Each end housing of a roll laminator stands on a leg through this floor piece; left and right housings together take 800 a year. Measure outward from the inner face of the housing's side plate, and fore and aft from its middle. The plate is 6.35 mm thick, and the housing's front and rear walls are 340.4 mm apart inside. Below lies a steel saddle, 52 mm wide and centred 40 mm out, with M8 bolts at 110 mm fore and aft. A removable cover closes the housing 63.8 mm out. Its lowest M4 screws are 10 mm up, 120 mm forward and 95 mm rearward on both housings. The walls' own cover flanges reach 20 mm inward from their outer faces, 172.5 mm from the middle. Each housing bears down with about 550 N, indoors.

The side plate stands inboard of the saddle's edge, so the floor has to carry the weight across a short gap. Folded 2.28 mm DC01, welded along the plate and between the walls, is enough. Taking 14 mm to the flat of the saddle, 550 x 14 = 7,700 N mm on a section modulus of 340 x 2.28² / 6 = 295 mm³ gives 26 MPa.

Two lips turn up at the outer edge for the cover, 20 mm high and 80 mm long. They end 148 mm from the middle, 4.5 mm short of the walls' flanges.

The cover's screws aren't symmetrical, and the piece turns end for end between the housings. I therefore give each lip both hole positions, at 95 and 120 mm. Two of the four holes stay empty, but one part serves either side. They are 5.4 mm for M4 clinch nuts; the two mounting holes are 9 mm. The piece is laser cut, folded and powder coated after welding.

The model, in CadQuery:

```python
"""Base, drawn on edge: x runs fore and aft, y up from the underside, z outward from the side plate's inner face."""

import math

import cadquery as cq

BEND_R = 2
CLEAR = {4: 4.5, 6: 6.6, 8: 9}  # clearance holes
CLINCH_D = {4: 5.4, 6: 8.7}
INNER_X = 810
HOUSING_W = 65
HOUSING_D = 345
PLATE_T = 6.35
RIM_T = 2.28
COVER_T = 1.21
LIP_W = 20
RIM_W, RIM_R = HOUSING_W - COVER_T, BEND_R + RIM_T
BASE_L, BASE_LIP_L, BASE_LIP_Y = HOUSING_D - 2 * RIM_T, 80, 108
LEG_X = 850
MOUNT_Y = 110
BASE_SCREWS = [(-120, LIP_W / 2), (95, LIP_W / 2)]


def lip(length):
    """A mitred flange that the cover is screwed to, with its bend."""
    end, mitre = length / 2, LIP_W - RIM_R
    k = math.sqrt(0.5)
    outer, inner = RIM_R * (1 - k), RIM_R - BEND_R * k
    outline = (
        cq.Workplane("XY")
        .polyline([(-end, 0), (end, 0), (end, RIM_R), (end - mitre, LIP_W), (mitre - end, LIP_W), (-end, RIM_R)])
        .close()
        .extrude(-RIM_R - 1)
    )
    return (
        cq.Workplane("YZ")
        .moveTo(0, -RIM_R)
        .threePointArc((outer, -outer), (RIM_R, 0))
        .lineTo(LIP_W, 0)
        .lineTo(LIP_W, -RIM_T)
        .lineTo(RIM_R, -RIM_T)
        .threePointArc((inner, -inner), (RIM_T, -RIM_R))
        .close()
        .extrude(end, both=True)
        .intersect(outline)
    )


base = (
    cq.Workplane("XY", origin=(0, 0, PLATE_T))
    .box(BASE_L, RIM_T, RIM_W - RIM_R - PLATE_T, centered=(True, False, False))
    .union(lip(BASE_LIP_L).translate((-BASE_LIP_Y, 0, RIM_W)))
    .union(lip(BASE_LIP_L).translate((BASE_LIP_Y, 0, RIM_W)))
)

result = (
    base.copyWorkplane(cq.Workplane("XY", origin=(0, 0, RIM_W)))
    .pushPoints([(s * x, y) for x, y in BASE_SCREWS for s in (-1, 1)])
    .hole(CLINCH_D[4], RIM_T)  # for either hand
    .copyWorkplane(cq.Workplane("XZ"))
    .pushPoints([(s * MOUNT_Y, LEG_X - INNER_X) for s in (-1, 1)])
    .hole(CLEAR[8])
)
```
